Each side of an instrument case has a rail that ties covers, end panels and inner tray together. Origin: middle of its length and height, on the face that the covers lie on; x is outward.

Requirements:
- Covers 2.28 mm thick lie on x = 0, above and below a slit 19.8 mm high, which the rail fills visibly over the case's 295 mm. M3 screws at y = ±128.5, z = ±19.5, reaching 5.7 mm in.
- End panels 1.9 mm thick have their outer faces at y = ±143.5. M3 screws at x = −3.72, z = ±19.5, reaching 6.1 mm in.
- The tray's wall lies at x = −7.4. M4 countersunk screws pass to it at y = ±113, z = −19.5, their heads under the cover.
- Up to 200 N at one M4 screw.
- Yearly need: 300.

The section is the same all along, so I have it extruded in 6063 and saw it to 295 mm. It weighs about 0.83 kg a metre, or 73 kg a year, so one lot lasts for years.

Two bosses, 7.4 mm deep and 10.5 mm high, take all the screws and reach the tray's wall. Between them a 3.5 mm web is enough. The strip is 19 mm high, which leaves each cover 0.4 mm; it is flush with them at its edges and crowned 0.6 mm.

Both ends are milled back 5.9 mm behind the strip, so the panels sit recessed while the strip runs on. The panel screws' holes are tapped 7.5 mm and drilled 9.5 mm deep. Their points stop 1.3 mm short of the cover screws' holes. At 200 N an M4 core sees about 26 MPa. Black anodising finishes it.

The part in FreeCAD (millimetres):

```python
"""Side rail."""

import FreeCAD as App
import Part
from FreeCAD import Vector

CASE_W = 140
CASE_L = 295
SHELL_T = 2.28
STRIP_H, STRIP_CROWN = 19, 0.6
PANEL_T = 1.9
RECESS = 4
SCREW_X, SCREW_DZ = 64, 19.5  # panel screws from the middle; shell screws stand at the same heights
SHELL_SCREW_Y = CASE_L / 2 - 19
RAIL_H, RAIL_WEB, BOSS_W, BOSS_H, RAIL_R = 50, 3.5, 7.4, 10.5, 1
RAIL_THREAD, RAIL_DRILLED = 7.5, 9.5  # holes for the panel screws
CHASSIS_SCREW_Y = 113  # from the rail's middle
INSIDE_X = CASE_W / 2 - SHELL_T
RAIL_SEAT = CASE_L / 2 - RECESS - PANEL_T  # from the rail's middle to the face that a panel lies on
DRILL_POINT = 0.3  # its length, in diameters
PITCH = {2.5: 0.45, 3: 0.5, 4: 0.7, 5: 0.8}
CLEAR = {2.5: 2.9, 3: 3.4, 4: 4.5, 5: 5.5}
SUNK_HEAD = {3: (6.72, 2), 4: (8.96, 2.5)}  # ISO 10642: head, key


def corners(along, across, at=(0, 0)):
    return [(at[0] + i * along / 2, at[1] + j * across / 2) for i in (-1, 1) for j in (-1, 1)]


def flat_hole(d, depth, at, into):
    return Part.makeCylinder(d / 2, depth, at, into)


def drilled_hole(d, depth, at, into):
    """A blind hole that ends in the drill's point."""
    point = Part.makeCone(d / 2, 0, DRILL_POINT * d, at + into * depth, into)
    return flat_hole(d, depth, at, into).fuse(point)


def tapped_hole(d, thread, drilled, at, into):
    return flat_hole(d, thread, at, into).fuse(drilled_hole(d - PITCH[d], drilled, at, into))


def sunk_hole(d, head, depth, at, into):
    sink = Part.makeCone(head / 2, d / 2, (head - d) / 2, at, into)
    return flat_hole(d, depth, at, into).fuse(sink)


def rail_section():
    """The extruded profile; x = 0 is the face that the shells lie on."""
    y = -CASE_L / 2
    top, boss, strip = RAIL_H / 2, RAIL_H / 2 - BOSS_H, STRIP_H / 2
    outline = Part.makePolygon([Vector(x, y, z) for x, z in (
        (SHELL_T, strip), (0, strip), (0, top), (-BOSS_W, top), (-BOSS_W, boss), (-RAIL_WEB, boss),
        (-RAIL_WEB, -boss), (-BOSS_W, -boss), (-BOSS_W, -top), (0, -top), (0, -strip), (SHELL_T, -strip))])
    crown = Part.Arc(Vector(SHELL_T, y, -strip), Vector(SHELL_T + STRIP_CROWN, y, 0), Vector(SHELL_T, y, strip))
    return Part.Face(Part.Wire(outline.Edges + [crown.toShape()]))


rail = rail_section().extrude(Vector(0, CASE_L, 0))
# the long edges of the bosses and the web
rail = rail.makeFillet(RAIL_R, [e for e in rail.Edges if e.Length > CASE_L - 1 and e.CenterOfMass.x < -RAIL_R])

cuts = []
rebate = CASE_L - 2 * RAIL_SEAT
for y in (-CASE_L / 2, CASE_L / 2):  # rebates for the panels; the strip runs on
    cuts.append(Part.makeBox(2 * BOSS_W, rebate, 2 * RAIL_H, Vector(-2 * BOSS_W, y - rebate / 2, -RAIL_H)))
for end in (-1, 1):
    for z in (-SCREW_DZ, SCREW_DZ):
        cuts.append(tapped_hole(3, RAIL_THREAD, RAIL_DRILLED,
                                Vector(SCREW_X - INSIDE_X, end * RAIL_SEAT, z), Vector(0, -end, 0)))
for y, z in corners(2 * SHELL_SCREW_Y, 2 * SCREW_DZ):
    cuts.append(flat_hole(3, BOSS_W, Vector(0, y, z), Vector(-1, 0, 0)))
for y in (-CHASSIS_SCREW_Y, CHASSIS_SCREW_Y):
    cuts.append(sunk_hole(CLEAR[4], SUNK_HEAD[4][0], BOSS_W, Vector(0, y, -SCREW_DZ), Vector(-1, 0, 0)))

result = rail.cut(cuts).removeSplitter()
Part.show(result)
```
